Each of a robot's three large joints needs a piece that takes the turning output of its gear into the next link: 1,500 a year. From the link's face as zero, the link offers a 100 H7 bore 11 mm deep, with sixteen countersunk M4 × 12 screws through its 6 mm wall, 5.2 mm down, and, midway between two screws, a slot for a 3 mm dowel. On the other side, at +5 mm, lies the gear's toothed ring, 85 mm across, fixed by sixteen M4 × 25 screws on a 77 mm circle that come from the link's side. A lip seal for a 102 mm track touches at +6.6 mm, a 24 × 32 × 4 mm seal round the motor shaft has to be held, and a 16 mm cable tube must be pressed in on the axis and turn with the output. A sealing band, 1 mm thick and flush at 114 mm, bridges the seam by 1.8 mm. The joint's housing begins at +5.2 mm, with a loose 2 mm glide ring before it; the motor shaft ends at +1.8 mm, and the gear's wave generator at +5.6 mm. The peak torque is 204 N m.

The piece passes 204 N m between two rings of screws and is also a seal track, so I turn it from 7075-T6 and hard anodise it: strong threads, and a surface that the lip doesn't wear quickly.

The spigot is 99.95 mm across and 10 mm long. The gear screws' heads lie in 7 mm deep counterbores from the link's side. These reach out to a radius of 42.3 mm, while the radial M4 holes reach in to 40.4 mm, so the two rings are set half a pitch apart to miss each other. Each gear screw carries 204 / 0.0385 / 16 = 331 N.

A recess 3.5 mm deep centres the toothed ring. The middle holds the shaft seal and an 8 mm long press seat for the tube, with a lip that stops it. Outside, a 112 mm collar closes the link's dowel slot and carries the band, and a 114 mm lip forms the wall of the band's groove. The lip ends at +2.5 mm, which leaves the glide ring 0.7 mm of play.

The part in FreeCAD (millimetres):

```python
"""Large output flange."""

import math

import FreeCAD as App
import Part
from FreeCAD import Vector

SPIGOT = 10
PORT_SCREW, SCREW_ROW = 4, 5.2
BAND_THICK = 1
BAND_LAP = 1.8  # the band bridges the seam in a groove, between a shoulder of the link and this flange's lip
DOWEL_D = 3
DOWEL_DEPTH = 4
PORT_FIT = 0.05
LEAD = 0.5  # lead-in chamfer
FLANGE_LIP = 0.7
SPLINE_SEAT = 5
FLANGE_TOP = 8.5
GEAR_SCREW_SEAT = -3
FLANGE_RECESS = -8
TUBE_START = -7
GEAR_SCREW_PLAY = 0.6
SEAL_WIDTH = 4
SEAL_SECTION = 8


class LARGE:  # J1 to J3
    neck = 57
    port_bore, port_screws, port_screw, dowel_angle = 100, 16, 12, 0
    gear_d, screw = 110, 4
    spline_d, spline_circle = 85, 77
    nose, tube = 24, 16


COARSE = {2: 0.4, 3: 0.5, 4: 0.7, 5: 0.8, 6: 1.0}
COUNTERBORE = {3: 6.2, 4: 7.6}
X, Y, Z = Vector(1, 0, 0), Vector(0, 1, 0), Vector(0, 0, 1)


def polar(radius, degrees):
    return radius * math.cos(math.radians(degrees)), radius * math.sin(math.radians(degrees))


def spaced(count, start=0):
    return [start + 360 * k / count for k in range(count)]


def around(radius, angles, z, down=False):
    """Places on a circle, their z axis up or down."""
    return [App.Placement(Vector(*polar(radius, a), z), App.Rotation(X, 180 * down)) for a in angles]


def radial(radius, angles, z):
    """Places on a circle, their z axis pointing outward."""
    return [App.Placement(Vector(), App.Rotation(Z, a)) * App.Placement(Vector(radius, 0, z), App.Rotation(Y, 90))
            for a in angles]


def half_section(*corners):
    """The half section of a turned piece, from corners (r, z) or (r, z, chamfer)."""
    points = []
    places = [Vector(c[0], 0, c[1]) for c in corners]
    for k, corner in enumerate(corners):
        here = places[k]
        if not any(corner[2:]):
            points.append(here)
        else:
            points += [here + (places[j % len(places)] - here).normalize() * corner[2] for j in (k - 1, k + 1)]
    return Part.Face(Part.makePolygon(points + points[:1]))


def drilled(shape, places, d, depth, above=0):
    drill = Part.makeCylinder(d / 2, depth + above, Vector(0, 0, -depth))
    return shape.cut([drill.transformed(p.toMatrix()) for p in places])


def tapped(shape, places, d, depth, above=0):
    """Blind tapped holes, drilled three pitches deeper."""
    shape = drilled(shape, places, d, depth, above)
    return drilled(shape, places, d - COARSE[d], depth + 3 * COARSE[d])


def band_seat(s):
    return s.neck - BAND_THICK


def port_angles(s):
    return spaced(s.port_screws, 180 / s.port_screws)


def port_wall(s):
    return band_seat(s) - s.port_bore / 2


def spigot_r(s):
    return (s.port_bore - PORT_FIT) / 2


def port_thread(s):
    return s.port_screw - port_wall(s) + 1.5


def spigot_holes(shape, s):
    *screws, dowel = radial(s.port_bore / 2, [*port_angles(s), s.dowel_angle], -SCREW_ROW)
    shape = tapped(shape, screws, PORT_SCREW, port_thread(s), above=0.2)
    return drilled(shape, [dowel], DOWEL_D, DOWEL_DEPTH, above=0.2)


def seal_track(s):
    """The diameter of the output flange that the housing's lip seal runs on."""
    return s.gear_d - SEAL_SECTION


def gear_screw_angles(s):
    return spaced(s.port_screws)


def output_flange_section(s):
    """Its collar closes the port's dowel slot and carries the band; its lip is the wall of the band's groove."""
    tube, seal, track, recess, lip = s.tube / 2, (s.nose + SEAL_SECTION) / 2, seal_track(s) / 2, s.spline_circle / 2 - 6, BAND_LAP + FLANGE_LIP
    return half_section((tube - 1, FLANGE_RECESS, LEAD), (recess, FLANGE_RECESS), (recess, -SPIGOT), (spigot_r(s), -SPIGOT, LEAD), (spigot_r(s), 0),
                        (band_seat(s), 0), (band_seat(s), BAND_LAP), (s.neck, BAND_LAP), (s.neck, lip), (track, lip),
                        (track, FLANGE_TOP, 2 * LEAD), (s.spline_d / 2, FLANGE_TOP, LEAD), (s.spline_d / 2, SPLINE_SEAT), (seal, SPLINE_SEAT, LEAD), (seal, SPLINE_SEAT - SEAL_WIDTH),
                        (tube, SPLINE_SEAT - SEAL_WIDTH, 0.3), (tube, TUBE_START), (tube - 1, TUBE_START))


s = LARGE

part = output_flange_section(s).revolve(Vector(0, 0, 0), Z, 360)
heads = around(s.spline_circle / 2, gear_screw_angles(s), -SPIGOT, down=True)
part = drilled(part, heads, COUNTERBORE[s.screw], SPIGOT + GEAR_SCREW_SEAT)
part = drilled(part, heads, s.screw + GEAR_SCREW_PLAY, SPIGOT + SPLINE_SEAT)
part = spigot_holes(part, s)

result = part
Part.show(result)
```
